The horizontal arm of a cartesian robot is a linear module standing on edge. Please design the long cover over its open face.

x runs from the arm's centre line, y from its free end, z out from the back of its base.

- At the free end a block offers a seat at z = 62, with M4 threads at x = ±21.5, y = 8.
- At y = 495 the motor plate closes the module. M3 screws come through it at x = ±36, z = 60.4.
- The slider runs underneath. Its deck is at z = 56.5, raised to 60.5 within x = ±15, and its wings start at x = ±53.
- A plate bridges those wings at z = 66 and travels over the cover.
- The end cap's tab lies on the cover at the free end, and M4 button screws go through both into the block. Their heads reach z = 67.7. The plate passes over them with a recess up to z = 69, 66 mm wide and 17 mm long, at its end toward the free end.

The arm accelerates at 8 m/s² and works in clean, dry air. The cover must draw out lengthwise for greasing. Yearly need: 500.

Between the slider's deck and the plate above it there is less than 10 mm, along the whole arm. A thin extruded section in 6063-T6 fits that gap, and a constant section also lets the cover draw out lengthwise.

The middle is 2 mm thick, from z = 62 to 64. It clears the raised deck by 1.5 mm and the travelling plate by 2 mm. The flanks slope back to x = ±52, 1 mm from the wings.

The motor end needs threads, and a 2 mm sheet cannot hold them. Two ribs, 6 mm wide at x = 33 to 39, run along the inside. They take M3 threads 7 mm deep and stiffen the cover. They stand beside the raised deck and 1.1 mm above the lower one.

Two 4.5 mm holes at the free end match the block. Their screws hold the end cap's tab too, and the plate's recess clears their heads by 1.3 mm.

The model, in build123d:

```python
"""Y cover."""

import math
from collections import namedtuple
from types import SimpleNamespace as Sizes
from build123d import *

RIGHT, LEFT, BACK, FRONT, UP, DOWN = (1, 0, 0), (-1, 0, 0), (0, 1, 0), (0, -1, 0), (0, 0, 1), (0, 0, -1)
SIDES = (-1, 1)
PITCH = {3: 0.5, 4: 0.7, 5: 0.8, 6: 1.0}  # ISO metric coarse
CLEAR = {3: 3.4, 4: 4.5, 5: 5.5, 6: 6.6}  # ISO 273, medium
COUNTERBORE = {3: 6, 4: 7.5, 5: 9.5, 6: 10.5}
COUNTERSINK = 8.96  # ISO 10642 M4, 90 degrees
DRILL_POINT = 0.182  # height of a 140 degree point, in diameters
LEAD_IN = 0.4  # chamfer at the mouth of each seat and dowel hole
DOWEL_SLOT = 1
SEAT_STOCK = 0.5  # extruded on each face that is milled afterwards
Holes = namedtuple("Holes", "kind d way points depth through sink")


def tapped(m, way, points, depth, through=False):
    return Holes("tap", m, way, points, depth, through, None)


def hole_and_slot(d, way, points, depth, through=False):
    """Goes over a pair of dowels whose distance may scatter: a reamed hole, and a slot that points at it."""
    return Holes("slot", d, way, points, depth, through, None)


def without_slot(holes):
    return holes._replace(kind="ream", points=holes.points[:1]) if holes.kind == "slot" else holes


def screw_holes(m, way, points, depth, sunk=0):
    return Holes("drill", CLEAR[m], way, points, depth, True, (COUNTERBORE[m], sunk) if sunk else None)


def pilot(holes):
    """Diameter and depth of the hole that is drilled first."""
    if holes.kind == "tap":
        return holes.d - PITCH[holes.d], holes.depth + 2 * PITCH[holes.d]
    if holes.kind == "ream":
        return round(holes.d) - 0.1, holes.depth + 1
    return holes.d, holes.depth


def pairs(points):
    """Each point and its image across x = 0."""
    return [(side * p[0], *p[1:]) for p in points for side in SIDES]


def both(half, middle=()):
    """A whole outline from its right half. A corner is (x, y) or (x, y, radius)."""
    return [*half, *middle, *[(-p[0], *p[1:]) for p in reversed(half)]]


Guide = namedtuple("Guide", "rail_w rail_h waist pitch screw hole head sink height gap width length steel along across deep")
GUIDE_15 = Guide(15, 15, 11, 60, 4, 4.5, 7.5, 5.3, 28, 4.3, 34, 61.4, 39.4, 26, 26, 5)
GUIDE_15_LOW = Guide(15, 10, 12.6, 40, 3, 3.5, 6, 4.5, 16, 4, 32, 42.1, 26.7, 20, 25, 4)
Bearing = namedtuple("Bearing", "bore outside width ring")  # ring: outside of the inner ring
Circlip = namedtuple("Circlip", "groove thick lug back hole wide gap")  # DIN 471
Bumper = namedtuple("Bumper", "d length x")
BIG = Sizes(
    d=16, lead=20, nut=32, nut_length=35, flange=51, flats=35, flange_t=10, nut_circle=42,
    fixed=Bearing(12, 28, 8, 17.1), tail=Bearing(10, 26, 8, 15.1), clip=Circlip(9.6, 1, 3.3, 1.8, 1.5, 3, 2.4),
    journal=36, thread=14, end=10, end_length=15, lip=4, lip_bore=23, spigot=2.5,
    retainer=41, retainer_t=4, retainer_bore=22, retainer_circle=35, collar=17, collar_length=7,
    lock=22, lock_flats=19, lock_length=9, coupling_at=38, coupling_length=36, motor_at=91,
    bracket_half=23.5, bracket_top=18, bracket_bottom=18.5, bracket_screws=19.5, bumper=Bumper(16, 16, 9.5),
)
SMALL = Sizes(
    d=12, lead=10, nut=24, nut_length=30, flange=40, flats=30, flange_t=8, nut_circle=32,
    fixed=Bearing(8, 22, 7, 12.5), tail=Bearing(8, 22, 7, 12.5), clip=Circlip(7.6, 0.8, 3.2, 1.5, 1.2, 2.4, 1.8),
    journal=26, thread=9, end=6, end_length=11, lip=4, lip_bore=18, spigot=1.5,
    retainer=38, retainer_t=3, retainer_bore=17, retainer_circle=29, collar=12, collar_length=5,
    lock=16, lock_flats=13, lock_length=6, coupling_at=26.5, coupling_length=32, motor_at=68,
    bracket_half=19, bracket_top=16, bracket_bottom=15, bracket_screws=15, bumper=Bumper(10, 6, 11),
)
AXIS_HEIGHT = 22  # of each screw over the floor of its base
SENSOR_OUT = 5
HOME_BEFORE = 50  # how far before the bumpers the flag stands over the home sensor
Motor = namedtuple("Motor", "flange front stator rear end half flat side leads")
X_MOTOR = Motor(10, 20, 80, 95, 125, 30, 24, LEFT, [(0, 88, 6), (0, 110, 6)])
Y_MOTOR = Motor(10, 45, 71, 88, 129, 27, 17, LEFT, [(0, 56, 6), (0, 77, 6)])
Z_MOTOR = Motor(5, 37, 61, 77, 111, 29.5, 13.5, RIGHT, [(4, 72, 6), (4, 87, 6), (4, 29, 3)])
FLAG_LENGTH = 32
BLOCK_TOP = 31
FOOT_T = 8
BUMPER_Z = 22
BLOCK_DOWEL_X = 15.5
BLOCK_DOWEL_DEEP = 6
FOOT_TOP = FOOT_T - AXIS_HEIGHT
TAIL_T = 16
TAIL_INSET = 4
TAIL_HOLES = Sizes(
    feet=screw_holes(6, UP, pairs([(BLOCK_DOWEL_X, 23, FOOT_TOP)]), FOOT_T),
    dowels=hole_and_slot(4, DOWN, pairs([(BLOCK_DOWEL_X, TAIL_T / 2, -AXIS_HEIGHT)]), BLOCK_DOWEL_DEEP),
    cover=tapped(4, UP, pairs([(21.5, TAIL_T / 2, BLOCK_TOP)]), 10),
    bumpers=tapped(4, BACK, pairs([(BIG.bumper.x, TAIL_T, BUMPER_Z)]), 7),
)
COVER_T, PLATE_T = 2, 8
X = Sizes(
    name="X", drive=BIG, guide=GUIDE_15, motor=X_MOTOR, length=596, half=80, floor=25, ledge=38.5, side=66, top=95,
    offset=0, rails=(-50, 50), rail_start=15, rail_length=520, blocks=33, tail=19, tail_face=19 + TAIL_T, pad=(-33, 33),
    at=443, slider=130, deck=78, wing=(67.5, 80), wing_top=93, notches=((29.5, 27), (23.5, 32)), cover_start=16,
    overrun=16, grooves=(-35,), frame=Location(),
)
Y = Sizes(
    name="Y", drive=BIG, guide=GUIDE_15_LOW, motor=Y_MOTOR, length=495, half=62, floor=9, ledge=35.5, side=47, top=64,
    offset=0, rails=(-42, 42), rail_start=16, rail_length=420, blocks=30, tail=0, tail_face=TAIL_T, pad=(-32.5, 32.5),
    at=155, slider=140, deck=56.5, wing=(53, 62), wing_top=66, notches=((29.5, 24), (23.5, 52)), cover_start=0,
    overrun=18, grooves=(-35,), frame=Location(Plane((510, 482, 207), x_dir=UP, z_dir=FRONT)),
)
ADAPTER_T, Z_FOOT = 10, 76
Z = Sizes(  # another module, with a cover of its own
    name="Z", drive=SMALL, guide=GUIDE_15, motor=Z_MOTOR, length=368, half=45, floor=5, ledge=16.5, side=37, top=58,
    offset=-19, rails=(22,), rail_start=25, rail_length=320, blocks=38, tail=0, tail_face=19, pad=(-29, 11.5),
    at=123, slider=150, deck=52.5, wing=(45, 55), wing_top=62, notches=((0, 0), (0, 0)), cover_start=0,
    overrun=4, grooves=(-8.5, -4),  # for the long lead and the home sensor's
    frame=Location(Plane((Y.frame.position.X - Y.at, Y.frame.position.Y - Y.wing_top - ADAPTER_T, Z_FOOT), x_dir=RIGHT, z_dir=FRONT)),
)
Z_HOUSING_LENGTH, Z_PLATE_T = 41, 12
X.motor_face, Y.motor_face, Z.motor_face = X.length + PLATE_T, Y.length + PLATE_T, Z.length + Z_HOUSING_LENGTH + Z_PLATE_T
for m in (X, Y, Z):
    m.axis = m.floor + AXIS_HEIGHT
    m.raw_floor = m.floor + SEAT_STOCK
    m.under = m.axis + m.drive.bracket_top  # the slider's underside
    m.seat = m.under - m.guide.height
    m.datum = m.rails[-1] - m.guide.width / 2
    m.shoulder = m.motor_face - m.drive.motor_at
    m.block = m.shoulder - m.drive.lip
    m.thread = m.shoulder - m.tail_face + TAIL_INSET
    m.first = m.tail_face + m.drive.bumper.length + m.slider / 2 - m.notches[0][1]  # the slider's middle at either bumper
    m.last = m.block - m.drive.bumper.length - m.slider / 2 + m.notches[1][1]
    m.sensor_side = -1 if m.drive is BIG else 1
    m.sensor_x = m.offset + m.sensor_side * (m.drive.bracket_half + SENSOR_OUT)
    m.sensors = (m.first + m.overrun - FLAG_LENGTH / 2, m.last - HOME_BEFORE, m.last - m.overrun + FLAG_LENGTH / 2)


def below(holes, y, z):
    """The mouths in line with those holes, for a piece that stands at y, on a face at z."""
    return [(p[0], p[1] + y, z) for p in holes.points]


Y_COVER_PORTS = pairs([(36, 60.4)])
Y_COVER_SECTION = both([(33, Y.top - COVER_T), (33, 57.6, 1), (39, 57.6, 1), (39, 60.8), (52, 58.1, 0.5), (52, 60.2, 0.8), (33.5, Y.top)])
Y_COVER_HOLES = Sizes(
    screws=screw_holes(4, UP, below(TAIL_HOLES.cover, Y.tail, Y.top), COVER_T),
    ports=tapped(3, BACK, [(x, Y.length, z) for x, z in Y_COVER_PORTS], 7),
)


def corners(points):
    """Each corner of an outline as one point, or as the start, middle and end of its rounding."""
    for before, point, after in zip([points[-1], *points], points, [*points[1:], points[0]]):
        at, radius = Vector(*point[:2]), point[2] if len(point) > 2 else 0
        if not radius:
            yield [at]
            continue
        come, go = ((Vector(*p[:2]) - at).normalized() for p in (before, after))
        half = math.acos(come.dot(go)) / 2
        back = radius / math.tan(half)
        yield [at + come * back, at + (come + go).normalized() * (radius / math.sin(half) - radius), at + go * back]


def outline(points):
    bends = list(corners(points))
    with BuildSketch() as shape:
        with BuildLine():
            for this, following in zip(bends, [*bends[1:], bends[0]]):
                if len(this) == 3:
                    ThreePointArc(*this)
                if (following[0] - this[-1]).length > 1e-6:
                    Line(this[-1], following[0])
        make_face()
    return shape.sketch


def across(y):
    """The plane of a module's section at y."""
    return Plane.XZ.offset(-y)


def prism(points, start, end, voids=(), taper=0, mode=Mode.ADD):
    """Extrudes a section along y."""
    with BuildSketch(across(start), mode=Mode.PRIVATE) as section:
        add(outline(points))
        for void in voids:
            add(outline(void), mode=Mode.SUBTRACT)
    extrude(section.sketch, amount=start - end, taper=taper, mode=mode)


def turned(points, axis=Axis.Z):
    """A body of revolution from (radius, height) corners."""
    with BuildPart() as body:
        with BuildSketch(Plane.XZ if axis == Axis.Z else Plane.XY):
            add(outline(points))
        revolve(axis=axis)
    return body.part


def facing(point, way, x_dir=None):
    return Location(Plane(tuple(point), x_dir=x_dir, z_dir=way))


def dowel_slot(holes):
    """Cuts the slot of a pair, with its lead-in."""
    hole, slot = map(Vector, holes.points)
    for width, depth, taper in ((holes.d, holes.depth, 0), (holes.d + 2 * LEAD_IN, LEAD_IN, 45)):
        with BuildSketch(Plane(slot, x_dir=slot - hole, z_dir=holes.way), mode=Mode.PRIVATE) as mouth:
            SlotCenterToCenter(DOWEL_SLOT, width)
        extrude(mouth.sketch, amount=-depth, taper=taper, mode=Mode.SUBTRACT)


def drill(*groups):
    """Cuts groups of holes, with their counterbores, lead-ins and drill points."""
    for holes in groups:
        if holes.kind == "slot":
            dowel_slot(holes)
            holes = without_slot(holes)
        r, (core, deep) = holes.d / 2, pilot(holes)
        if holes.sink:
            mouth = [(holes.sink[0] / 2, 0), (holes.sink[0] / 2, -holes.sink[1]), (r, -holes.sink[1])]
        else:
            chamfer_w = {"ream": LEAD_IN, "countersink": COUNTERSINK / 2 - r}.get(holes.kind)
            mouth = [(r + chamfer_w, 0), (r, -chamfer_w)] if chamfer_w else [(r, 0)]
        if holes.through:
            floor = [(r, -holes.depth - 1), (0, -holes.depth - 1)]
        else:
            floor = [(r, -holes.depth), (core / 2, -holes.depth), (core / 2, -deep), (0, -deep - DRILL_POINT * core)]
        cutter = turned([(0, 0), *mouth, *floor])
        with Locations(*[facing(p, holes.way) for p in holes.points]):
            add(cutter, mode=Mode.SUBTRACT)


def all_of(holes):
    return vars(holes).values()


section = Y_COVER_SECTION
start = Y.cover_start
end = Y.length
holes = Y_COVER_HOLES

with BuildPart() as cover:
    prism(section, start, end)
    drill(*all_of(holes))

result = cover.part
```
